Your part is the threaded upper jaw of the clamps on a quadcopter's arms. It hangs under a 2.5 mm plate and presses down on a 20 mm thin-walled tube.

Heights are measured downward from the plate's underside, y across the tube. The tube's axis is at 15 mm. The lower jaw ends at 15.5 mm and must not touch yours. Two M3 clamp screws rise from below at y = ±14, reach up to 10 mm, and pull about 830 N each. M3 × 10 screws come down through the plate at y = ±14 and reach 7.5 mm. In half of the clamps a third one at y = 0 goes on into the tube to locate it. The plate must come off while the clamp stays tight. Your jaw should press 0.05 mm into the tube; in flight the tube pushes up with 164 N. The narrowest plate is 35 mm wide. One version has to serve every clamp: 16,000 a year.

Screws arrive from both sides on the same two axes, so each side hole is tapped M3 right through. The plate screw uses the top 7.5 mm and the clamp screw at most the bottom 5, which leaves at least 2.5 mm between their tips in a height of 15. Either can be undone without the other, and the plate comes off with the clamp tight.

A third thread in the middle takes the locating screw. Every cap has it, so one version does for all. The saddle is 9.95 mm deep at a 10 mm radius. That gives the 0.05 mm of squeeze and leaves 5.05 mm over the tube for this thread.

The material is aluminium 6061-T6, light and able to hold the threads. The bar is sawn, the joint face and saddle are milled in one set-up to hold the depth, and the piece is drilled, tapped and anodised. It is 34 mm wide and 6 mm thick. Thread mouths are eased by 0.3 mm and the saddle's lips by 0.5.

The part in FreeCAD (millimetres):

```python
"""Clamp cap. Tapped M3 through: a side hole takes a clamp screw from the joint face and a plate screw from the back."""

import FreeCAD as App
import Part
from FreeCAD import Vector

THREAD_D = 3
TUBE_D = 20  # ground stock, within 0.05
CLAMP_W = 34
CLAMP_T = 6
CLAMP_NIP = 0.1  # the tightened clamp squeezes the tube by this much
CLAMP_PITCH = 28
CAP_H = 15  # leaves 5 over the tube for the locating screw's thread
CAP_SADDLE = (TUBE_D - CLAMP_NIP) / 2
SADDLE_LEAD_IN, HOLE_LEAD_IN = 0.5, 0.3
CLAMP_HOLES = (-CLAMP_PITCH / 2, CLAMP_PITCH / 2)
CAP_HOLES = (*CLAMP_HOLES, 0)


def saddle_block(height, depth):
    """The cap before its holes, drawn upside down: the back lies on z = 0, the joint face at that height, and a saddle of that depth runs along x."""
    block = Part.makeBox(CLAMP_T, CLAMP_W, height, Vector(-CLAMP_T / 2, -CLAMP_W / 2, 0))
    tube = Part.makeCylinder(
        TUBE_D / 2, 2 * CLAMP_T, Vector(-CLAMP_T, 0, height - depth + TUBE_D / 2), Vector(1, 0, 0)
    )
    block = block.cut(tube)
    lips = [
        e
        for e in block.Edges
        if e.BoundBox.ZMin > height - 0.01
        and e.BoundBox.YLength < 0.01
        and abs(e.CenterOfMass.y) < TUBE_D / 2 + 0.01
    ]
    return block.makeChamfer(SADDLE_LEAD_IN, lips)


def hole_mouths(height, in_back):
    """Where a clamp's holes open: two in the joint face, and those given in the back."""
    return [Vector(0, y, height) for y in CLAMP_HOLES] + [Vector(0, y, 0) for y in in_back]


block = saddle_block(CAP_H, CAP_SADDLE)
holes = [Part.makeCylinder(THREAD_D / 2, CAP_H, Vector(0, y, 0)) for y in CAP_HOLES]
lead_ins = [
    Part.makeCone(
        THREAD_D / 2 + HOLE_LEAD_IN,
        THREAD_D / 2,
        HOLE_LEAD_IN,
        mouth,
        Vector(0, 0, -1 if mouth.z > 0 else 1),
    )
    for mouth in hole_mouths(CAP_H, CAP_HOLES)
]
cap = block.cut(holes + lead_ins)

result = cap.removeSplitter()
Part.show(result)
```
